- Keeps coolant splash out of a motor's terminal box, between its tray and its lid.
- Joint: 58 × 96 mm outside, corners rounded 5 mm, walls 2.5 mm thick.
- In each corner a metal stop fills a square of about 10 mm and holds the joint 1.3 mm open. The lid's screws pass through these stops, and their holes aren't sealed.
- The walls run round the inner side of the stops.
- The lid comes off for wiring and goes back on the same gasket.
- 6,000 a year.

The joint stays 1.3 mm open, so the material has to seal at that height under little force. Closed-cell nitrile sponge, 2 mm thick, is squeezed by 35% there. It takes up unevenness in cast faces and doesn't soak up coolant.

The screw holes are open to the splash, so the gasket must pass inside them. I cut away a 10.5 mm square at each corner, which clears the stops, and lead the band round it in one closed loop.

The band is 3.2 mm wide, a little more than the 2.5 mm wall, as a narrower strip of sponge would stretch and tear in handling. It is cut from sheet on a steel-rule die.

CAD program (build123d, mm):

```python
"""Lid gasket."""

from build123d import *

BOX_W = 58
BOX_L = 96
BOX_ROUND = 5
NOTCH = 10.5
NOTCH_ROUND, ROOM_ROUND = 4, 2
LID_GASKET_T = 2
LID_GASKET_W = 3.2


def box_corners(more):
    """The four corners in which the lid screws stand, grown by more."""
    with BuildSketch() as corners:
        with GridLocations(BOX_W, BOX_L, 2, 2):
            RectangleRounded(2 * (NOTCH + more), 2 * (NOTCH + more), NOTCH_ROUND + more)
    return corners.sketch


def box_room(wall):
    """The inside of the box at its joint: it passes round a post at each lid screw."""
    with BuildSketch() as room:
        Rectangle(BOX_W - 2 * wall, BOX_L - 2 * wall)
        add(box_corners(wall), mode=Mode.SUBTRACT)
        fillet([v for v in room.vertices() if abs(v.X) > BOX_W / 2 - wall - 0.1 or abs(v.Y) > BOX_L / 2 - wall - 0.1], ROOM_ROUND)
    return room.sketch


with BuildPart() as gasket:
    with BuildSketch():
        RectangleRounded(BOX_W, BOX_L, BOX_ROUND)
        add([box_room(LID_GASKET_W), box_corners(0)], mode=Mode.SUBTRACT)
    extrude(amount=LID_GASKET_T)

result = gasket.part
```
